Job: keep two carrier plates of a robot reducer exactly 30.4 mm apart and carry the shear between them. Three share the work in each unit.

Each plate has a Ø17 seat, 10.5 deep from its inner face, with a 0.3 chamfer at the mouth. A Ø12 tie rod runs through the middle and clamps the plates on this part with 30 kN. Between the plates two discs orbit around it by 1.1 mm. Their holes are Ø25 and must never touch it.

At worst, tilting load and torque together put 8.8 kN across one piece, and the direction reverses as the arm works. It runs in grease. The plates have to come apart for overhaul with three pulling screws, and the fit must not distort the bearing tracks ground on them. Plan for 6,000 a year.

The reversing shear decides this part. It bends the sleeve in an S, with up to 8.8 kN × 15.2 mm = 134 N m at each shoulder. If the spigot alone took that, its reduced section of Ø16.6 over Ø12.2 would see about 420 MPa. The clamped shoulders must therefore share the moment, and they are made as wide as the discs allow. Ø22 leaves 0.4 to the orbiting holes.

The material is tempered 42CrMo4 bar, turned and drilled. The spigots are 10 long and 0.01 tight, enough to locate without play and light enough to pull apart without distorting the tracks.

Spigots and shoulders are ground between centres, and the three sleeves of a unit to one length, or the plates would tilt. The wheel's run-out groove at each shoulder is only 0.2 deep, with an R0.5 root to keep the notch mild. The bore is Ø12.2, free of the rod.

The model, in FreeCAD:

```python
"""Post sleeve."""

import math

import FreeCAD as App
import Part
from FreeCAD import Vector

EDGE, SMALL_EDGE = 0.5, 0.3  # lead-in on bores, seats and shaft ends
RELIEF_W, RELIEF_DEPTH, RELIEF_R = 1.5, 0.2, 0.5  # grinding relief at a loaded shoulder; its round root stays under the mating bore's chamfer
DISC_W, DISC_PLAY = 11, 0.1
PLANET_W = 6
INNER_WASHER_T = 1
DISC_IN = PLANET_W / 2 + INNER_WASHER_T + DISC_PLAY
PLATE_IN = DISC_IN + DISC_W + DISC_PLAY
POST_HOLE_D = 12.2
SLEEVE_D, SLEEVE_SEAT_D, SLEEVE_SPIGOT_L = 22, 17, 10
CARRIER_TIGHT = 0.01  # light, so that the tracks stay round and the three tapped holes draw the input plate off
SLEEVE_SPIGOT_D = SLEEVE_SEAT_D + CARRIER_TIGHT
SLEEVE_END = PLATE_IN + SLEEVE_SPIGOT_L


def relief(d, shoulder, side):
    """The section of the groove in which a wheel runs out, on diameter d beside a shoulder: its edges, and its ends on the shoulder and on the diameter."""
    root = d / 2 - RELIEF_DEPTH
    near, far = RELIEF_R, RELIEF_W - RELIEF_R  # heights of the two arc centres above the shoulder
    sweep = math.acos(1 - RELIEF_DEPTH / RELIEF_R)  # the outer arc stops at diameter d

    def on_arc(height, angle):
        return Vector(root + RELIEF_R * (1 - math.cos(angle)), 0, shoulder + side * (height + RELIEF_R * math.sin(angle)))

    start = on_arc(near, -math.pi / 2)
    end = on_arc(far, sweep)
    edges = [
        Part.Arc(start, on_arc(near, -math.pi / 4), on_arc(near, 0)).toShape(),
        Part.LineSegment(on_arc(near, 0), on_arc(far, 0)).toShape(),
        Part.Arc(on_arc(far, 0), on_arc(far, sweep / 2), end).toShape(),
    ]
    return edges, start, end


def end_section(side):
    """The edges of one end's half section, from the outer diameter to the bore."""
    groove, start, end = relief(SLEEVE_SPIGOT_D, side * PLATE_IN, side)
    rim = [
        Vector(SLEEVE_D / 2, 0, side * (PLATE_IN - SMALL_EDGE)),
        Vector(SLEEVE_D / 2 - SMALL_EDGE, 0, side * PLATE_IN),
        start,
    ]
    spigot = [
        end,
        Vector(SLEEVE_SPIGOT_D / 2, 0, side * (SLEEVE_END - EDGE)),
        Vector(SLEEVE_SPIGOT_D / 2 - EDGE, 0, side * SLEEVE_END),
        Vector(POST_HOLE_D / 2 + SMALL_EDGE, 0, side * SLEEVE_END),
        Vector(POST_HOLE_D / 2, 0, side * (SLEEVE_END - SMALL_EDGE)),
    ]
    lines = [Part.LineSegment(a, b).toShape() for a, b in zip(rim, rim[1:])]
    return lines + groove + [Part.LineSegment(a, b).toShape() for a, b in zip(spigot, spigot[1:])]


def upright(r, z):
    """The line at radius r from -z to z."""
    return Part.LineSegment(Vector(r, 0, -z), Vector(r, 0, z)).toShape()


# half section of the sleeve, in the XZ plane, edge after edge around it
edges = [upright(SLEEVE_D / 2, PLATE_IN - SMALL_EDGE)]
edges += end_section(1)
edges.append(upright(POST_HOLE_D / 2, SLEEVE_END - SMALL_EDGE))
edges += reversed(end_section(-1))

profile = Part.Face(Part.Wire(edges))
sleeve = profile.revolve(Vector(0, 0, 0), Vector(0, 0, 1), 360)

result = sleeve
Part.show(result)
```
